Design the rear housing of a robot's touch-screen head. Work from the joint plane with the front bezel: u across, v up the slope, depth behind the plane, all in mm.

The bezel is 296 x 188 outside with a 3 mm wall; its upper corners are cut off by 34 and rounded R35, its lower ones rounded R22. Its four screws, 2.9 tapping, come in at u = ±100, v = ±83, with seats 10 in front of the plane. A steel bracket carries the head 53 behind the plane, with M5 threads at (±55, 30) and (±40, -45). On the way, 36 behind the plane, the housing passes an opening in the neck, 184.5 wide, from v = -83 to 51; below v = -56 it narrows, to 155 at its foot.

Inside goes a computer board with holes at u = ±40, v = 35 and -5. Its cables arrive through the bracket at (0, -35) in a bundle 26 mm wide. Someone may press 50 N on the head's edge. The room is indoor and the head is wiped daily. Make 2,000 a year.

Two sizes have to be joined: a wide, shallow rim for the screen and a narrower box that reaches the bracket. One ABS moulding does both, and all its hollows open toward the bezel, so it needs no slides.

The rim is a 2.5 mm flange. A lip 2 mm high stands 0.3 mm inside the bezel's wall and centres it. The box behind is 186 mm wide at the flange and tapers toward its 3 mm floor; at the neck's opening it is 183.3 mm wide, which leaves 0.6 mm a side. A 3 mm fillet joins box and flange, where a push on the edge bends the part.

Four 5.5 mm holes take the M5 screws. A 50 N press at 148 mm gives 7.4 N m, or about 80 N on the pair of screws at either side. Four bosses hold the board 9 mm off the floor, over the screw heads; four more rise 10 mm to the bezel's screws. The cables pass a 30 mm hole.

CAD program (build123d, mm):

```python
"""Head back, in the robot's axes: x forward, y left, z up from the floor. The plane HEAD is the joint plane with the bezel; its x is u, its y is v, and its normal points to the bezel."""

from math import cos, radians, sin, tan
from build123d import *

WALL = 3
COVE = WALL / 2  # in the inside corners between a moulding's walls
DRAFT = 1
GAP = 0.3
CLEAR = {2.9: 3.4, 3: 3.4, 3.5: 4, 4: 4.5, 5: 5.5, 6: 6.6, 8: 9}
PILOT = {2.9: 2.3, 3.5: 2.8}
SLOPE = 53
HEAD_OUT, HEAD_UP = 915, 834
HEAD_W = 296
HEAD_H = 188
HEAD_CUT, HEAD_CUT_R, HEAD_R = 34, 35, 22
STALK_HALF, STALK_TOP, STALK_KNEE, STALK_FOOT, STALK_FOOT_HALF, STALK_DEEP = 93, 52, -56, -84, 78, 53
STALK_BLEND = 3
BEZEL_SCREW, BEZEL_BOSS = (100, 83), 10
HEAD_BOLTS, HEAD_WIRES, HEAD_WIRES_D = [(side * y, v) for side in (1, -1) for y, v in ((55, 30), (40, -45))], (0, -35), 30
HEAD_BOARD_V = 15
HEAD_BOARD_HOLE = (40, 20)
HEAD_BOARD_UP = 9
UP, DOWN = (Align.CENTER, Align.CENTER, Align.MIN), (Align.CENTER, Align.CENTER, Align.MAX)


def both(points):
    return [(x, side * y) for x, y in points for side in (1, -1)]


def corners(x, y):
    return both([(x, y), (-x, y)])


def on_slope(out, up):
    a = radians(SLOPE)
    return out * sin(a) - up * cos(a), out * cos(a) + up * sin(a)


def slope_plane(out, up):
    (x, z), (nx, nz) = on_slope(out, up), on_slope(1, 0)
    return Plane((x, 0, z), x_dir=(0, 1, 0), z_dir=(nx, 0, nz))


HEAD = slope_plane(HEAD_OUT, HEAD_UP)


def stack(outline, rows, plane=Plane.XY):
    """A ruled loft through outline(inset) at each (height, inset)."""
    with BuildPart() as solid:
        loft([plane.offset(z) * outline(inset) for z, inset in rows], ruled=True)
    return solid.part


def peg(d, height, draft=DRAFT):
    """A boss or core pin, d across at z = 0, that grows toward z = height (up or down)."""
    with BuildPart() as pin:
        with Locations(Rotation(0 if height > 0 else 180, 0, 0)):
            Cone(d / 2, d / 2 + abs(height) * tan(radians(draft)), abs(height), align=UP)
    return pin.part


def drill(plane, spots, d, depth=8):
    """Holes in the piece that is being built, depth to each side of the plane."""
    with Locations(*[plane * Pos(*spot) for spot in spots]):
        Cylinder(d / 2, 2 * depth, mode=Mode.SUBTRACT)


def stalk_outline(inset):
    with BuildSketch() as sketch:
        right = [(STALK_FOOT_HALF - inset / 2, STALK_FOOT + inset), (STALK_HALF - inset, STALK_KNEE + inset / 4), (STALK_HALF - inset, STALK_TOP - inset)]
        Polygon(*right, *[(-x, y) for x, y in right[::-1]], align=None)
        fillet(sketch.vertices(), 4)
    return sketch.face()


def stalk(inset, floor=0, top=0):
    return stack(stalk_outline, [(floor - STALK_DEEP, inset + 2), (top, inset)], HEAD)


def head_outline(inset):
    x, y, cut = HEAD_W / 2 - inset, HEAD_H / 2 - inset, HEAD_CUT - 0.6 * inset
    with BuildSketch() as sketch:
        Polygon((-x, -y), (x, -y), (x, y - cut), (x - cut, y), (cut - x, y), (-x, y - cut), align=None)
        fillet(sketch.vertices().sort_by(Axis.Y)[2:], HEAD_CUT_R - inset)
        fillet(sketch.vertices().sort_by(Axis.Y)[:2], HEAD_R - inset)
    return sketch.face()


def coved(room, face):
    """A room in the head, rounded along its floor (0) or its ceiling (-1)."""
    return room.fillet(COVE, room.faces().sort_by(HEAD.location.z_axis)[face].edges())


floor = HEAD.offset(WALL - STALK_DEEP)
with BuildPart() as back:
    add(stack(head_outline, [(-2.5, 1.5), (0, 0.5)], HEAD))
    add(stalk(0))
    fillet(back.edges(Select.NEW), STALK_BLEND)
    add(coved(stalk(2.5, WALL, 1), 0), mode=Mode.SUBTRACT)
    # locating lip, bosses, bolt holes and cable way
    add(stack(head_outline, [(0, WALL + GAP), (2, WALL + 0.5)], HEAD) - stack(head_outline, [(-1, WALL + 2), (3, WALL + 1.7)], HEAD))
    board = [floor * Pos(x, y + HEAD_BOARD_V, HEAD_BOARD_UP) for x, y in corners(*HEAD_BOARD_HOLE)]
    bezel = [HEAD * Pos(x, y, BEZEL_BOSS) for x, y in corners(*BEZEL_SCREW)]
    with Locations(*board, *bezel):
        add(peg(6, -BEZEL_BOSS - 1))
        Cylinder(PILOT[2.9] / 2, 9, align=DOWN, mode=Mode.SUBTRACT)
    drill(floor, HEAD_BOLTS, CLEAR[5], 4)
    drill(floor, [HEAD_WIRES], HEAD_WIRES_D, 4)

result = back.part
```
